Each arm of our folding quadcopter hinges on a block held between two decks. We need 400 a year, for outdoor use.

Take the hinge axis at mid-height as origin, X pointing outward along the block, Z up. The decks' faces are at z = ±30. Both have M5 clearance holes at x = -42, -78 and -132, and 4 mm dowels at x = -60 and -114, all on y = 0.

The arm's root is 46.0 high over its bearing flanges and turns on an 8 mm shoulder screw. It points 14.8° left of X when open and swings 85° further left to fold, sweeping up to 25 mm behind the axis. A hardened 5 mm pin at (-18.8, 12.1), full height, stops it both ways. Lift is 150 N, 477 mm along the arm.

Two 5 mm leads and a 3 mm cable arrive from the +Y side near x = -127 and continue into the arm past the pin.

Lift makes 150 x 0.477 = 72 N m at the hinge, and the leads need a way through the same piece. A channel does both. I mill it from 6061-T6, 60 mm high, with a 46.2 mm opening that leaves the arm 0.2 mm of play.

The two flanges are 6.9 mm thick and become the fork's prongs. With their middles 53 mm apart they take 1.35 kN each, which is 24 MPa on the 8 mm pin. They are also deep enough for the M5 threads.

A 2.5 mm web closes the -Y side only, so the leads come in from +Y. It stops 30 mm behind the axis, where the arm sweeps. Three 24 mm windows lighten it by 9 g.

The pin holes are reamed in line while the block is still solid, before the channel is opened. Stop pin and dowels are pressed in. In plan the block narrows from 30 mm at the hinge to 19 at the tail.

The part in build123d (millimetres):

```python
"""Hinge block. A channel between the decks that carries the arm's leads, and ends in the fork of the hinge."""

import math
from build123d import *

def polar(r, angle):
    return r * math.cos(math.radians(angle)), r * math.sin(math.radians(angle))


MOTOR_XY = 500
HINGE = (260, 88)
ARM_ANGLE = math.degrees(math.atan2(MOTOR_XY - HINGE[1], MOTOR_XY - HINGE[0]))
ARM_FOLD = 85
BAY = 60  # between the decks
BLOCK_ANGLE = 45
BLOCK_OUTLINE = [(-142, -12), (13, -12), (13, 18), (-32, 18), (-142, 7)]
BLOCK_NOSE_R = 12
BLOCK_GAP = 46.2
BLOCK_WEB, BLOCK_WEB_END, BLOCK_CORNER_R = 2.5, -30, 6.5
BLOCK_SCREWS = (-42, -78, -132)
BLOCK_DOWELS = (-60, -114)
DOWEL = 4
BLOCK_WINDOWS, BLOCK_WINDOW_D = (-56, -88, -120), 24
HINGE_PIN, STOP_PIN = 8, 5
SLIP, GRIP = 0.02, 0.02  # a reamed hole over a pin that slides in, and under one that is pressed in
ROOT_TONGUE = 14
STOP_AT = polar((ROOT_TONGUE + STOP_PIN / 2) / math.cos(math.radians(ARM_FOLD / 2)), ARM_ANGLE - BLOCK_ANGLE + 90 + ARM_FOLD / 2)

(tail, side), (nose, _) = BLOCK_OUTLINE[:2]
with BuildPart() as block:
    with BuildSketch() as plan:
        Polygon(*BLOCK_OUTLINE, align=None)
        fillet(plan.vertices().group_by(Axis.X)[-1], BLOCK_NOSE_R)
        fillet(plan.vertices().group_by(Axis.X)[0].sort_by(Axis.Y)[-1], BLOCK_CORNER_R)
    extrude(amount=BAY / 2, both=True)
    with BuildSketch(Plane.XZ.offset(-side - BLOCK_WEB)):
        Rectangle(-4 * tail, BLOCK_GAP)
    extrude(amount=-BAY, mode=Mode.SUBTRACT)
    with BuildSketch(Plane.XZ):
        with Locations((BLOCK_WEB_END, 0)):
            RectangleRounded(2 * (nose - BLOCK_WEB_END), BLOCK_GAP, BLOCK_CORNER_R, align=(Align.MIN, Align.CENTER))
        with Locations(*[(x, 0) for x in BLOCK_WINDOWS]):
            Circle(BLOCK_WINDOW_D / 2)
    extrude(amount=BAY, mode=Mode.SUBTRACT)
    Hole((HINGE_PIN + SLIP) / 2)
    with Locations(STOP_AT):
        Hole((STOP_PIN - GRIP) / 2)
    with Locations(*[(x, 0) for x in BLOCK_SCREWS]):
        Hole(5 / 2)
    with Locations(*[(x, 0) for x in BLOCK_DOWELS]):
        Hole((DOWEL - GRIP) / 2)

result = block.part
```
